Design the roof plate of a small balancing robot, which closes the battery bay and takes the pull of a safety leash.

- Datum: the robot's axis, y to the rear; x′, y′ are turned 30° from x, y.
- Four posts below, M3, at x′ ±32, y′ ±50.
- A leash post stands at the centre on a foot 46 × 20 mm, long along x′, with M3 screws at x′ ±17.
- The leash pulls it upward with 65 N.
- A lamp's plug, 11 × 3.5 mm, must pass through at (3, −17).
- Students want one spare 4 mm fixing hole over each drive, 71 mm out at 90°, 210° and 330°.
- Classroom use, 50 a year.

The leash gives this plate its main load. Half of 65 N on each side, 50 mm from the centre line, bends the plate with 1,625 N mm. Counting only the 64 mm strip between the posts, less two 3.4 mm holes, a 4 mm plate has 57 × 4² / 6 = 152 mm³ and sees 11 MPa. Cast acrylic carries that, and a laser cuts the whole outline and every hole at once.

The disc is 158 mm across, which leaves 6 mm of material outside the spare holes.

The lamp's hole is 12 mm, because the plug measures at most 11.5 mm across its corners. Its edge just misses the leash post's foot.

There is also a 22 × 16 mm window with rounded corners, and one more 3.4 mm hole.

The part in build123d (millimetres):

```python
"""Top deck."""

from build123d import *

M3_CLEAR = 3.4
DRIVES = {"rear": 90, "left": 210, "right": 330}  # azimuth of each shaft
DECK_T = 4
TOP_D = 158
BAY_TURN = 30  # battery and computer lie along the left drive
SHORT_GRID = (64, 100)
SPARE_R, SPARE_D = 71, 4  # spare holes in the top deck, one over each drive
TOP_WINDOW, TOP_WINDOW_AT, TOP_HOLE_AT = (22, 16), (26, -12), (-32, -26)
FOOT_SCREWS = 34
LAMP_WAY_D, LAMP_WAY_AT = 12, (3, -17)  # the lamp's plug passes through
SHORT_POINTS = [(Rot(0, 0, BAY_TURN) * at).position for at in GridLocations(*SHORT_GRID, 2, 2)]
FOOT_POINTS = [(Rot(0, 0, BAY_TURN) * Pos(side * FOOT_SCREWS / 2, 0)).position for side in (-1, 1)]

with BuildPart() as deck:
    with BuildSketch():
        Circle(TOP_D / 2)
        with Locations(*SHORT_POINTS, *FOOT_POINTS, TOP_HOLE_AT):
            Circle(M3_CLEAR / 2, mode=Mode.SUBTRACT)
        with PolarLocations(SPARE_R, 3, DRIVES["rear"]):
            Circle(SPARE_D / 2, mode=Mode.SUBTRACT)
        with Locations(LAMP_WAY_AT):
            Circle(LAMP_WAY_D / 2, mode=Mode.SUBTRACT)
        with Locations((TOP_WINDOW_AT[0], TOP_WINDOW_AT[1] - TOP_WINDOW[1] / 2)):
            RectangleRounded(*TOP_WINDOW, 3, mode=Mode.SUBTRACT)
    extrude(amount=DECK_T)

result = deck.part
```
